A stepping motor needs a shaft that comes out at both ends. All positions are measured from the mounting face, forward positive.

- Ends: 9.525 mm +0/−0.013, reaching +30.2 and −92.2.
- Two ball bearings, 12 mm bore and 10 mm wide, inner ring 18.4 mm outside: from −1.5 to −11.5, and from −47 to −57. The front one takes the thrust both ways; the rear one slides in its seat, against a spring.
- Rotor: 16 mm bore, from −16.5 to −39.5, slid on from the rear and bonded. Its inward key is 2.96 mm wide, with its tip 6.8 mm from the axis.
- The rotor contains an axially magnetised ring, whose flux must not leak through the shaft.
- Loads: 110 N across at +20, 220 N along either way, 1.13 N m.
- The rotor runs with 0.1 mm of air a side and is ground on this shaft.
- Quantity: 10,000 a year.

Flux must stay out of the shaft, so it is austenitic stainless 303, turned from 18 mm bar, with the keyway milled. The fits are ground between centre holes, which later serve to grind the rotor.

The bar's full 18 mm remains as a collar between front bearing and rotor, and both butt against it. Behind it a 15.96 mm seat carries the rotor, and its end is the rear bearing's shoulder. The 12.01 mm journals are a press fit, which alone holds the front ring against rearward thrust.

The keyway is 3 mm wide, with its floor 6.6 mm from the axis, above the journal, so it opens to the rear without cutting the bearing's seat. It runs into the collar, so the first sheet seats fully.

Grooves 0.2 mm deep let the grinding wheel run out. The worst one is 9.12 mm across and sees 110 × 21.5 / 74.5 = 32 MPa nominal.

The model, in OpenSCAD:

```openscad
// Shaft. The keyway lies at +X; it is open to the rear, and ends in the collar.

$fn = 96;

BODY_L = 62;
FINE_EDGE = 0.2;
SHAFT_D = 9.52;  // NEMA 34, 3/8 in +0 / -0.013
SHAFT_OUT = 30.2;
BEARING_W = 10;
JOURNAL_D = 12.01;  // m5: at its loosest the fit holds about 1 kN along the shaft
FRONT_SEAT = 1.5;  // floor of the front seat, behind the mounting face
BEARING_SPAN = 45.5;
STACK_MIDDLE = 28;  // behind the mounting face
LAM_T = 0.5;
ROTOR_LAMS = 21;  // in each half
ROTOR_BORE = 16;
ROTOR_PLAY = 0.04;  // bonded on the shaft
KEYWAY_W = 3;
KEYWAY_FLOOR = 6.6;  // from the axis
MAGNET_L = 2;
COLLAR_D = 18;  // the bar's own size
RUN_OUT_W = 1.1;
RUN_OUT = 0.2;  // grooves for the grinding wheel
CENTRE_HOLE_D = 2.5;
SHAFT_CHAMFER = 0.4;
ROTOR_HALF = ROTOR_LAMS * LAM_T;
ROTOR_SEAT_D = ROTOR_BORE - ROTOR_PLAY;
MIDDLE_Z = -STACK_MIDDLE;
ROTOR_FRONT_Z = MIDDLE_Z + MAGNET_L / 2 + ROTOR_HALF;
FRONT_BEARING_Z = -FRONT_SEAT - BEARING_W;
REAR_BEARING_Z = FRONT_BEARING_Z - BEARING_SPAN;
SHAFT_REAR_Z = -BODY_L - SHAFT_OUT;

// How far a face at this angle moves sideways over this height.
function lean(height, angle) = abs(height) * tan(angle);

RUN_OUTS = [
    [SHAFT_D, -FRONT_SEAT],
    [JOURNAL_D, FRONT_BEARING_Z],
    [ROTOR_SEAT_D, ROTOR_FRONT_Z - RUN_OUT_W],
    [JOURNAL_D, REAR_BEARING_Z + BEARING_W - RUN_OUT_W],
    [SHAFT_D, REAR_BEARING_Z - RUN_OUT_W]
];

c = SHAFT_CHAMFER;
cone = lean(CENTRE_HOLE_D / 2, 60);

// radii of the steps
end = SHAFT_D / 2;
journal = JOURNAL_D / 2;
collar = COLLAR_D / 2;
seat = ROTOR_SEAT_D / 2;

// rear ends of the steps, from the front
z0 = -FRONT_SEAT;
z1 = FRONT_BEARING_Z;
z2 = ROTOR_FRONT_Z;
z3 = REAR_BEARING_Z + BEARING_W;
z4 = REAR_BEARING_Z;
z5 = SHAFT_REAR_Z;

module profile() {
    difference() {
        polygon([
            [0, SHAFT_OUT - cone], [CENTRE_HOLE_D / 2, SHAFT_OUT],
            [end - c, SHAFT_OUT], [end, SHAFT_OUT - c], [end, z0],
            [journal - c, z0], [journal, z0 - c], [journal, z1],
            [collar - c, z1], [collar, z1 - c], [collar, z2],
            [seat, z2], [seat, z3 + c], [seat - c, z3],
            [journal, z3], [journal, z4 + c], [journal - c, z4],
            [end, z4], [end, z5 + c], [end - c, z5],
            [CENTRE_HOLE_D / 2, z5], [0, z5 + cone]
        ]);
        for (p = RUN_OUTS)
            translate([p[0] / 2 - RUN_OUT, p[1]])
                square([2 * RUN_OUT, RUN_OUT_W]);
    }
}

module keyway() {
    translate([KEYWAY_FLOOR, 0, 0])
        rotate([90, 0, 90])
            linear_extrude(height = collar)
                hull()
                    for (z = [z2 + FINE_EDGE, z3 - FINE_EDGE])
                        translate([0, z])
                            circle(d = KEYWAY_W);
}

module shaft() {
    difference() {
        rotate_extrude() profile();
        keyway();
    }
}

shaft();
```
